On each side of a robot's head a round piece clamps the rear skull to the core, and holds a cover that owners pull off by hand to reach the screws. The same piece must fit left and right, so we need 120 a year.

Datum: the centre of the seat, seen from outside; u to the back of the head, v up. The seat is a flat in the skull, sunk in a round opening of 71.4 mm. M3 screws pass through the skull at (0, 20) and (12, -6) into threads in the core. On the other side of the head u runs the other way.

The cover is a disc 57 mm across. It has a 10 × 3 mm magnet flush in the middle of its back, and two sockets, 4 mm wide and 2.4 mm deep, 17 mm from the centre along u. Its back must lie flat, so no screw head may stand up. Indoor use, light handling.

A flat disc does both jobs: its floor clamps the skull, and its rim frames the cover. It is PLA, printed flat, and needs no supports.

The disc is 71 mm across, 0.2 mm smaller than the seat all round, and tapers to 67 mm at its top. The floor is 3.8 mm thick. That holds a 10 × 3 mm magnet with 0.8 mm left under it, and the full depth of countersunk M3 heads, so the cover lies flat.

There are three screw holes: (0, 20), (12, -6) and (-12, -6). Each side of the head uses two of them. The third costs nothing and makes the piece fit left and right.

The rim stands 1.6 mm above the floor round a recess of 57.4 mm, which centres the cover. Two pegs, 3 mm across and 2 mm high, enter its sockets and keep it from turning. The magnets hold it on.

CAD program (FreeCAD, mm):

```python
"""Ear ring."""

import FreeCAD as App
import Part
from FreeCAD import Vector

SIDES = (1, -1)
SLIDE = 0.2  # play at each side of a printed fit
EAR_RING, EAR_RING_TOP, EAR_RING_HIGH, EAR_RING_FLOOR, EAR_CAP_D = 71, 67, 5.4, 3.8, 57
EAR_SCREWS, EAR_PEGS, EAR_PEG, MAGNET = [(0, 20), (12, -6)], [(-17, 0), (17, 0)], (3, 2), (10, 3)
CLEAR = {2: 2.4, 3: 3.4, 4: 4.5}  # holes for screws, ISO 273


def countersinks(places, through):
    """Holes for ISO 10642 M3 screws whose heads lie flush at each place."""
    tools = []
    for place in places:
        tools.append(Part.makeCone(0, 3.36, 3.36, place - Vector(0, 0, 3.36)))
        tools.append(Part.makeCylinder(CLEAR[3] / 2, through, place - Vector(0, 0, through)))
    return tools


rim = Part.makeCylinder(EAR_RING / 2, 1.2)
taper = Part.makeCone(EAR_RING / 2, EAR_RING_TOP / 2, EAR_RING_HIGH - 1.2, Vector(0, 0, 1.2))
recess = Part.makeCylinder(EAR_CAP_D / 2 + SLIDE, EAR_RING_HIGH - EAR_RING_FLOOR, Vector(0, 0, EAR_RING_FLOOR))
ring = rim.fuse(taper).cut(recess)

pegs = [Part.makeCylinder(EAR_PEG[0] / 2, EAR_PEG[1], Vector(x, y, EAR_RING_FLOOR)) for x, y in EAR_PEGS]
ring = ring.fuse(pegs).removeSplitter()

magnet = Part.makeCylinder((MAGNET[0] + SLIDE) / 2, MAGNET[1], Vector(0, 0, EAR_RING_FLOOR - MAGNET[1]))
screws = {(side * u, v) for side in SIDES for u, v in EAR_SCREWS}
ring = ring.cut([magnet] + countersinks([Vector(u, v, EAR_RING_FLOOR) for u, v in screws], EAR_RING_FLOOR))

result = ring.removeSplitter()
Part.show(result)
```
